- Covers the palm and wrist of a left prosthetic hand, keeps dust out, and closes round five separately made rubber digits.
- Datum: the wrist's bend axis, along x toward the thumb; z up the forearm, palm at −y.
- Palm inside: 85 mm wide, from y = −14.2 to 13.2, between z = −26 and −74.
- Four finger tubes, each 20 × 15 mm outside. Their knuckles spread on axes at x = ±10.5 and ±31.5, z = −80; the tubes lean outward by 4° (inner) and 17° (outer). The knuckles bend 80° toward the palm, on pins 15 mm further down. Hard tongues of the palm plate, 3 mm wide at their tips, run between the fingers in front of y = −8, at x = 0 and ±23.5, down to z = −99.
- Thumb tube: 16 × 19 mm outside where it starts, 18 mm out from a post at x = 29, z = −16, and 18 × 21 mm from 20.5 to 26.5 mm out. It points outward and 30° down, and swings 80° about the post toward the palm.
- The wrist bends ±55°, tilts ±20° and turns ±90°.
- Forearm skin: a stud 10 mm in diameter at the back, z = 57, from y = 20 to 21.8. Its front is open up to z = 92.
- It is stretched on by hand and must come off for service. 40 a year.

Five digits in one piece with the palm would trap the last, so the body is pressed alone and the digits are bonded in. It is 1 mm silicone, thin enough to stretch at the wrist.

Bonding needs more than a 1 mm edge. Below z = −100, and from 21 mm out along the thumb, the body is therefore solid, with openings that match the tubes. The thumb's swing carries its solid root 27 mm round (2 × 21 × sin 40°), and the thin skin beside it has to follow; that has to be tried on a hand. On the palm side a crease 20.5 mm wide crosses each knuckle, from 6 mm above its pin, for the bent finger. The tube is 20 mm wide, and would press 2.25 mm into each side of a 15.5 mm crease. With 1 mm sides and no floor the crease would also meet the tube, above z = −100, on an edge of less than 1 mm, so it has a floor 2 mm thick round the tube to bond to. The webs between the creases narrow to 2.2 mm and are solid. They have no room for the palm plate's tongues, which are 3 mm wide: I ask the plate's designer to end these at z = −80 instead of −99. The webs reach 10 mm below the pins, where a bending finger carries its bond 13 mm round (2 × 10 × sin 40°); that too has to be tried on a hand.

Above z = 31 the front is cut away, and the back runs on as a tongue to z = 73, so the bending wrist has only one side to stretch. A thick ring inside this tongue, 18 mm outside and 9 mm in the bore, presses on the forearm's 10 mm stud. That is 1 mm of stretch; a bore of 9.94 mm would have only 0.06 mm, less than moulded rubber scatters, and might come out loose. I expect this button to let go before the wrist reaches its ends of travel; that has to be tried on an arm. A 9 mm hole opens the front of the wrist. Dust would get in there and where the front is cut away, so a bought cuff covers both: a tube of closely knitted stretch cloth, 110 mm long and 150 mm round when slack, worn over the glove from z = 10 to 120. The wrist is about 170 mm round at z = 10, so the cuff grips. A spot of silicone adhesive below the hole holds its lower edge to the glove. Bending the hand back by 55° draws the cuff's front down by 21 mm (22 × 0.96), and 28 mm of it lies on the forearm skin above the open front, so it stays closed there. Whether it also does when the wrist turns has to be tried on an arm. The model below is the glove without its cuff.

The part in CadQuery (millimetres):

```python
"""Glove."""

import math
import cadquery as cq

SKIN_WALL = 1
PAD_WALL = 1
PLAY = 0.3
SHELF_Y = 4.8
KNUCKLE_Z = -80
KNUCKLE_PITCH = 21
KNUCKLE_LINK = 15
SPLAY = {"long": 4, "short": 17}
BONES = {"long": 40, "short": 28}
FINGERS = {"index": (1.5, "short"), "middle": (0.5, "long"), "ring": (-0.5, "long"), "little": (-1.5, "short")}  # pitches from the centre, size
JOINT_R = 6
THUMB_AT = (29, 0, -16)
THUMB_LEAN = 30
THUMB_KNUCKLE, THUMB_DROOP = (35, -4), 23  # out from the post and along it; degrees below square
METACARPAL_W = 14
GLOVE = [(-105, -47, 47, -7.5, 6.5, 6, 0), (-99, -50.5, 50.5, -13.5, 12, 5.5, 0), (-82, -46.5, 46.5, -16, 15.6, 5, 0), (-62, -44.5, 44.5, -16.5, 15.2, 5, 0),
         (-44, -43.5, 46, -17, 14.5, 4.4, 0), (-30, -40.5, 54, -18, 15, 3.6, 0), (-20, -36, 56, -19, 17, 3.2, 0), (-9, -31, 42, -20.5, 20.5, 2.8, 0),
         (5, -28, 29, -21.5, 21.5, 2.7, 0), (30, -30, 30, -22, 23, 2.6, 0), (50, -33, 33, -22, 23, 2.6, 0), (76, -33, 33, -22, 23, 2.6, 0)]
GLOVE_CUFF, GLOVE_STUD_Z, GLOVE_EYE_Z = [(15, 73, 16), (27, 44, 30), (29, 27), (45, 27), (45, 85)], 57, 20  # a bought cloth cuff covers the eye and the open front
GLOVE_WEB_Z, GLOVE_THENAR_R = -100, 21  # beyond these the glove is solid round its digits, which are bonded in
GLOVE_CREASE, STALL_BACK = (20.5, 6), 3  # a bent finger, 20 wide, lies in a crease between the webs: width, height above its pin
STUD_D = 10
STUD_GRIP = 1  # the ring's bore is smaller than the stud by this
STUD_RING_D = 18
STUD_Y = 20
STALL_START, THUMB_STALL_START, THUMB_BAND = 9, 18, (21, 25.5)


def block(x, y, z):
    return cq.Workplane().box(x[1] - x[0], y[1] - y[0], z[1] - z[0], centered=False).translate((x[0], y[0], z[0]))


def even_rows(rows, count):
    """Rows at even steps, on curves through the given ones that never overshoot them."""
    steps = [math.hypot(b[0] - a[0], max(abs(v - u) for u, v in zip(a[1:5], b[1:5]))) for a, b in zip(rows, rows[1:])]
    rates = [[(v - u) / h for u, v in zip(a, b)] for a, b, h in zip(rows, rows[1:], steps)]
    slopes = [rates[0], *([2 * p * q / (p + q) if p * q > 0 else 0 for p, q in zip(a, b)] for a, b in zip(rates, rates[1:])), rates[-1]]
    out = []
    for i in range(count):
        s, k = i * sum(steps) / (count - 1), 0
        while k < len(steps) - 1 and s > steps[k]:
            s, k = s - steps[k], k + 1
        t, h = s / steps[k], steps[k]
        out.append([(1 + 2 * t) * (1 - t) ** 2 * a + t * (1 - t) ** 2 * h * p + t * t * (3 - 2 * t) * b + t * t * (t - 1) * h * q
                    for a, b, p, q in zip(rows[k], rows[k + 1], slopes[k], slopes[k + 1])])
    return out


def section(z, x0, x1, y0, y1, fullness, mid):
    """A closed curve at z; a fullness of 2 is an ellipse, 6 nearly square."""
    points, count = [], 32
    for k in range(count):
        angle = 2 * math.pi * (k / count + 5 / 16)
        c, s = math.cos(angle), math.sin(angle)
        depth = y1 - mid if s > 0 else mid - y0
        r = (abs(c) ** fullness + abs(s) ** fullness) ** (-1 / fullness)
        points.append(cq.Vector((x0 + x1) / 2 + (x1 - x0) / 2 * r * c, mid + depth * r * s, z))
    return cq.Wire.assembleEdges([cq.Edge.makeSpline(points, periodic=True, parameters=list(range(count + 1)))])


def sculpted(rows, wall=0, count=16):
    """A smooth loft along z through rows (z, x0, x1, y0, y1, fullness, widest y).
    With a wall it is the room inside, which runs out past both ends."""
    rows, laid = even_rows(rows, count), []
    for k, row in enumerate(rows):
        a, b = rows[max(k - 1, 0)], rows[min(k + 1, count - 1)]
        flare = [(b[i] - a[i]) / (b[0] - a[0]) * (-1) ** i for i in range(1, 5)]
        shift = wall * sum(math.sin(math.atan(f)) for f in flare) / 4
        if k in (0, count - 1):
            shift = wall if k else -wall
        laid.append((row[0] + shift, *(row[i] + (shift * f - wall * math.hypot(1, f)) * (-1) ** i for i, f in enumerate(flare, 1)), *row[5:]))
    return cq.Workplane(obj=cq.Solid.makeLoft([section(*row) for row in laid]))


def turn(axis, degrees):
    return cq.Location((0, 0, 0), axis, degrees)


THUMB_FRAME = cq.Location(THUMB_AT, (0, 1, 0), THUMB_LEAN)


def pin_frame(name):
    """From the hand to a finger's first pin."""
    pitches, size = FINGERS[name]
    spread = cq.Location((pitches * KNUCKLE_PITCH, 0, KNUCKLE_Z), (0, 1, 0), -math.copysign(SPLAY[size], pitches))
    return spread * cq.Location((0, 0, -KNUCKLE_LINK))


def stall_over(stations):
    """Outer body of a glove finger's root, through stations (frame, (z, width, front, back, corner radius)).
    The digits are bonded into the glove's body"""
    sections = [
        cq.Sketch()
        .rect(width + 2 * SKIN_WALL, back - front + 2 * SKIN_WALL)
        .vertices()
        .fillet(radius + SKIN_WALL)
        .moved(frame * cq.Location((0, (front + back) / 2, z)))
        for frame, (z, width, front, back, radius) in stations
    ]
    return cq.Workplane().placeSketch(*sections).loft(ruled=True)


def stall_form(size):
    widths = [(STALL_START, 18), (-11, 18), (-BONES[size], 16.2)]
    blank = stall_over([(cq.Location(), (z, width, -JOINT_R - PAD_WALL, JOINT_R + 0.1, 2.4)) for z, width in widths])
    return blank.cut(block((-15, 15), (-SHELF_Y - PLAY, 15), (STALL_BACK, 15)))


def thumb_stall_form():
    root = turn((0, 1, 0), -90) * turn((0, 0, 1), -90)
    first = cq.Location((THUMB_KNUCKLE[0], 0, THUMB_KNUCKLE[1])) * turn((0, 1, 0), THUMB_DROOP - 90) * turn((0, 0, 1), -90)
    stations = [(root, (-r, METACARPAL_W + 2 * grown, -9 - grown, 8 + grown, 2.4 + grown))
                for r, grown in ((THUMB_STALL_START, 0), (THUMB_BAND[0] - 0.5, PAD_WALL), (THUMB_BAND[1] + 1, PAD_WALL))]
    return stall_over(stations + [(first, (-2, 16.4, -JOINT_R - PAD_WALL, JOINT_R + PAD_WALL, 2.8))])


def glove_crease(wall=0):
    """A crease. With a wall it is the solid round it: three walls thick, which fills the webs, with a floor of two to bond to the tube."""
    half, top = GLOVE_CREASE[0] / 2 + 3 * wall, GLOVE_CREASE[1] + 3 * wall
    floor = -JOINT_R - PAD_WALL - SKIN_WALL / 2 + 2 * wall
    return block((-half, half), (-20, floor), (-20, top)).edges("|Y and >Z").fillet(3 + wall)


def cuff_opening():
    half = [p[:2] for p in GLOVE_CUFF]
    opening = (
        cq.Workplane("XZ", origin=(0, 40, 0))
        .polyline(half + [(-x, z) for x, z in half[::-1]])
        .close()
        .extrude(80)
    )
    for x, _, r in GLOVE_CUFF[:2]:
        opening = opening.edges("|Y").filter(lambda e: abs(abs(e.Center().x) - x) < 0.01).fillet(r)
    return opening


blank = (
    sculpted(GLOVE, count=36)
    .cut(cuff_opening())
    .cut(block((-40, 40), (-40, 2), (31, 85)))
    .cut(cq.Workplane("XZ", origin=(0, 0, GLOVE_EYE_Z)).circle(9 / 2).extrude(40))
    .cut(thumb_stall_form().val().moved(THUMB_FRAME))
)
room = (
    sculpted(GLOVE, SKIN_WALL, count=36)
    .cut(block((-60, 60), (-20, 20), (-120, GLOVE_WEB_Z)))
    .cut(block((GLOVE_THENAR_R, 50), (-20, 20), (-13, 20)).val().moved(THUMB_FRAME))
)
for name, (_, size) in FINGERS.items():
    frame = pin_frame(name)
    blank = blank.cut(stall_form(size).val().moved(frame)).cut(glove_crease().val().moved(frame))
    room = room.cut(glove_crease(SKIN_WALL).val().moved(frame))

# leaves the ring that is pressed on the forearm sleeve's stud
ring = (
    cq.Workplane("XZ", origin=(0, STUD_Y, GLOVE_STUD_Z))
    .circle(STUD_RING_D / 2)
    .circle((STUD_D - STUD_GRIP) / 2)
    .extrude(STUD_Y - 30)
)
room = room.cut(ring)

result = blank.cut(room)
```
